Datum: sole of the finger unit, under its knuckle; x toward the gripping side, z up, mm.
- Closes the back of the unit's housing over the tendon drive. It comes off for service with one hand tool.
- Stands on a base plate at z 9. The plate's edge is at y ±29 as far back as x -34, and rounds out to x -38 in the middle. Two M2.5 screws come up through it at x -30, y ±20, and reach z 13.
- Meets an arch-shaped frame at x -11: 53 wide outside, 49.4 inside, top at z 126. The frame's grilles run on to x -13.8 between z 40.2 and 95.8. Each of its inner side faces has a catch 0.9 deep, from x -1.7 to -4.3 and z 99.7 to 105.3.
- Spool screws inside reach x -34.2 at y ±12.5.
- A release lever (y ±24, z 15 to 29) slides 12 mm in through the back. Its handle outside is wider and is unscrewed first. A fixed loop (y ±20, z 30 to 34) comes out above it.
- Handling loads only; indoors, dry.
- 100 a year.

A hundred a year doesn't pay for a mould this size, so I print the shell in PA12, upright and open below so that the powder falls out. The wall is 1.8 mm, which leaves over 1 mm to the spool screws.

The back follows the base plate's rounded edge. The flanks lean in from 58 mm to the arch's 53 mm, and the roof rises to z 126 to meet it. Each side edge is notched back to x -14 between z 40 and 96 for the grilles. The back has a stepped window: 48.8 mm wide for the lever and 40.8 mm above it for the loop, which is 0.4 mm of room on each side.

Two clips at z 100 to 105 hold the top. Their arms are drawn free over 11 mm, but beside the 2 mm next to the root the slit to the wall is only 0.1 to 0.3 mm wide and fuses in the print, so only 9 mm is free, and they bend over the 7.5 mm up to the barb. Their barbs catch 0.6 mm behind the arch's inner face; springing aside by that much strains the arms by about 2%, which PA12 takes. The barbs are ramped both ways, so the shell pulls off once it is unscrewed. Below, two 6.4 mm bosses at x -30, y ±20 take threaded inserts for M2.5 screws from under the sole, tied to the walls by webs.

The part in CadQuery (millimetres):

```python
"""Rear shell."""

import math
import cadquery as cq

BASE_T, HALF_DEPTH, WAIST = 9, 29, 26.5
BAND_X = 11
WALL = 1.8
SHELL_BOSS = (6.4, 5)
VENT_Z = (40, 96)
VENT_X = 14
REAR_ROWS = [(1, 34, 120.8, 44, 12), (0.75, 36.2, 124.9, 38, 17), (0.5, 37.5, 125.9, 35.5, 20), (0.25, 38, 126, 35, 21), (0, 38, 126, 35, 21)]
CLIP_Z, CLIP_TIP, CLIP_BARB = (100, 105), 2, 0.6  # ramped both ways, so that an unscrewed shell pulls off
SHELL_SCREWS = (-30, 20)
BLOCK_X = 24.8
LOOP_Y = (16, 20)
LOOP_Z = (30, 34)
LEVER_Z = (22.6, 29)
LEG_Y = (19.5, 24)
LEG_FOOT = 15
SIDES = (1, -1)


def block(x, y, z):
    """A box between two values along each axis; a single number is a half width."""
    low, high = zip(*(sorted(v) if isinstance(v, tuple) else (-v, v) for v in (x, y, z)))
    size = [b - a for a, b in zip(low, high)]
    return cq.Workplane("XY").box(*size, centered=False).translate(low)


def insert_hole(start, d=2.5, depth=5.8, lead=0.2):
    """A hole going up, with a lead-in chamfer at its start."""
    r = (d + 1) / 2
    return (
        cq.Workplane("XZ", origin=start)
        .polyline([(0, 0), (r + lead, 0), (r, lead), (r, depth), (0, depth)])
        .close()
        .revolve(360, (0, 0), (0, 1))
    )


def section_y(share, x, reach):
    """The flanks lean in toward the arch: where a shell's section lies at x."""
    return share * (WAIST + (HALF_DEPTH - WAIST) * (x - BAND_X) / (reach - BAND_X))


def shell_body(wall=0.0):
    """The smooth solid of a shell, or with a wall the room inside it; both run past the open sides."""
    rows = REAR_ROWS
    flank_reach, past, sections = rows[0][1], 2 if wall else 1, []
    for sign, (share, reach, top, slope, radius) in [*((-1, r) for r in rows), *((1, r) for r in rows[-2::-1])]:
        inset = wall * {1: 0.55, 0.75: 1.12}.get(share, 1)
        tilt = math.radians(slope)
        run, peak = reach - inset - BAND_X, top - inset / math.cos(tilt)
        y = section_y(share, BAND_X, flank_reach) - wall * (share == 1)
        way = cq.Vector(-1, sign * (section_y(share, BAND_X + 1, flank_reach) - share * WAIST), 0)
        plane = cq.Plane((-BAND_X, sign * y, 0), way, way.cross(cq.Vector(0, 0, 1)))
        corner = peak - run * math.tan(tilt)
        # distance from the corner to the ends of its rounding
        trim = (radius - inset) / math.tan((math.pi / 2 + tilt) / 2)
        section = (
            cq.Workplane(plane)
            .moveTo(-past, BASE_T - past)
            .lineTo(run, BASE_T - past)
            .lineTo(run, corner - trim)
            .tangentArcPoint((run - trim * math.cos(tilt), corner + trim * math.sin(tilt)), relative=False)
            .lineTo(-past, peak + past * math.tan(tilt))
            .close()
        )
        sections.append(section.val())
    return cq.Workplane(obj=cq.Solid.makeLoft(sections))


def shell_features(shell):
    """Trims the open sides, and makes the vent notches, two clips into the arch and two screw bosses."""
    shell = shell.intersect(block((-BAND_X, -60), 40, (BASE_T, 140)))
    shell = shell.cut(block((-(BAND_X - 1), -VENT_X), 40, VENT_Z))
    inner = WAIST - WALL - 0.1
    x, y = SHELL_SCREWS
    for s in SIDES:
        clip = [(CLIP_TIP, inner - 1), (BAND_X + 4.5, inner - 1.5), (BAND_X + 4.5, inner + 1.2), (BAND_X + 2, inner + 1.2), (BAND_X + 2, inner),
                (CLIP_TIP + 2.3, inner), (CLIP_TIP + 1.7, inner + 0.1 + CLIP_BARB), (CLIP_TIP + 1.3, inner + 0.1 + CLIP_BARB), (CLIP_TIP, inner - 0.1)]
        shell = shell.union(
            cq.Workplane("XY", origin=(0, 0, CLIP_Z[0]))
            .polyline([(-a, s * b) for a, b in clip])
            .close()
            .extrude(CLIP_Z[1] - CLIP_Z[0])
        )
        boss = cq.Workplane("XY", origin=(x, s * y, BASE_T)).circle(SHELL_BOSS[0] / 2).extrude(SHELL_BOSS[1])
        rib = block((x - 1.5, x + 1.5), (s * y, s * (HALF_DEPTH - 1.6)), (BASE_T, BASE_T + SHELL_BOSS[1]))
        shell = shell.union(boss).union(rib).cut(insert_hole((x, s * y, BASE_T)))
    return shell


def make_rear_shell():
    """The shell behind the finger, with a window for the lever and the fixed loop."""
    shell = shell_features(shell_body().cut(shell_body(WALL)))
    return (
        shell
        .cut(block((-45, -BLOCK_X), LEG_Y[1] + 0.4, (LEG_FOOT - 0.5, LEVER_Z[1] + 0.5)))
        .cut(block((-45, -BLOCK_X), LOOP_Y[1] + 0.4, (LEVER_Z[1], LOOP_Z[1] + 0.5)))
    )


result = make_rear_shell()
```
